One of two lengthwise members of a small robot base. It joins the front and rear cross members and carries two wheel drives. Measure x from its middle.

- Cross members butt against it at x = ±196.85 mm. Joint plates lie on its top and bottom, 25.4 mm apart, with 4 mm rivets on the centre line 12.7 and 25.4 mm from each end.
- At x = ±133.35 mm a gearbox and a bearing block clamp its sides, 25.4 mm apart. Each enters it with a 19.05 mm pilot, 2.5 and 1.8 mm long.
- Users bolt brackets to all four faces with 5/32 inch fasteners at 25.4 mm pitch.
- Load: 75 N midway between the drives, 8.8 N m about an axle when its wheel jams, and a 130 N knock on a wheel, up to 59 mm to one side of the centre line.
- Indoor use; 2,000 a year.

A closed section suits this part, because the wheel stands to one side and twists it. I use extruded 6063-T6 tube, 25.4 mm square with a 1.02 mm wall, sawn to 393.7 mm. Bending gives 75 × 267 / 4 = 5,000 N mm, or 7 MPa at a bracket hole. A jammed wheel adds at most 8,800 N mm beside its axle, or 13 MPa. The knock's 7.7 N m of twist adds about 6 MPa of shear away from the bores.

The axle bores are 19.15 mm, 0.1 mm over the pilots. They leave only 3.1 mm of side wall above and below, so the top and bottom walls carry the bending there.

Holes of 4.1 mm run through at 25.4 mm pitch. The side rows are set half a pitch from the top rows, so that, away from the ends, bracket holes in neighbouring faces don't share a section. One side hole falls inside an axle bore and is left out. Two extra holes through top and bottom complete the rivet pattern at the ends. A shallow scribe line marks the centre of each face.

The model, in CadQuery:

```python
"""Side rail."""

import math
import cadquery as cq

TUBE, TUBE_WALL, TUBE_CORNER = 25.4, 1.02, 0.4
SCRIBE_WIDTH, SCRIBE_DEPTH = 0.6, 0.12  # centre line along each face
PITCH, HOLE = 25.4, 4.1  # hole rows for 5/32 inch rivets
FRAME = 17.5 * PITCH
RAIL_LENGTH = FRAME - 2 * TUBE
CROSS_Y = (FRAME - TUBE) / 2
AXLE_Y = 5.25 * PITCH
STEM_RIVETS = (PITCH, 1.5 * PITCH)  # from the middle of the cross tube
AXLE_BORE = 19.15


def hole_row(first, length):
    """Places along a tube, a pitch apart from the first one on; the cut end halves a hole."""
    return [first - math.copysign(k * PITCH, first) for k in range(int(length / PITCH) + 1)]


RAIL_TOP_HOLES = sorted({round(x, 2) for x in hole_row(-RAIL_LENGTH / 2, RAIL_LENGTH) + [s * (CROSS_Y - d) for s in (-1, 1) for d in STEM_RIVETS]})
RAIL_SIDE_HOLES = [x for x in hole_row(RAIL_LENGTH / 2, RAIL_LENGTH) if abs(abs(x) - AXLE_Y) > AXLE_BORE / 2]


def plain_tube(length):
    inside = TUBE - 2 * TUBE_WALL
    tube = (
        cq.Workplane("XY")
        .box(length, TUBE, TUBE)
        .edges("|X")
        .fillet(TUBE_CORNER)
        .cut(cq.Workplane("XY").box(length, inside, inside))
    )
    scribe = (
        cq.Workplane("YZ", origin=(-length / 2, 0, 0))
        .polyline([(TUBE / 2, -SCRIBE_WIDTH / 2), (TUBE / 2, SCRIBE_WIDTH / 2), (TUBE / 2 - SCRIBE_DEPTH, 0)])
        .close()
        .extrude(length)
    )
    for angle in (0, 90, 180, 270):
        tube = tube.cut(scribe.rotate((0, 0, 0), (1, 0, 0), angle))
    return tube


axles = (-AXLE_Y, AXLE_Y)

top_holes = (
    cq.Workplane("XY")
    .pushPoints([(x, 0) for x in RAIL_TOP_HOLES])
    .circle(HOLE / 2)
    .extrude(TUBE, both=True)
)
side_holes = (
    cq.Workplane("XZ")
    .pushPoints([(x, 0) for x in RAIL_SIDE_HOLES])
    .circle(HOLE / 2)
    .extrude(TUBE, both=True)
)
axle_bores = (
    cq.Workplane("XZ")
    .pushPoints([(x, 0) for x in axles])
    .circle(AXLE_BORE / 2)
    .extrude(TUBE, both=True)
)

result = plain_tube(RAIL_LENGTH).cut(top_holes).cut(side_holes).cut(axle_bores)
```
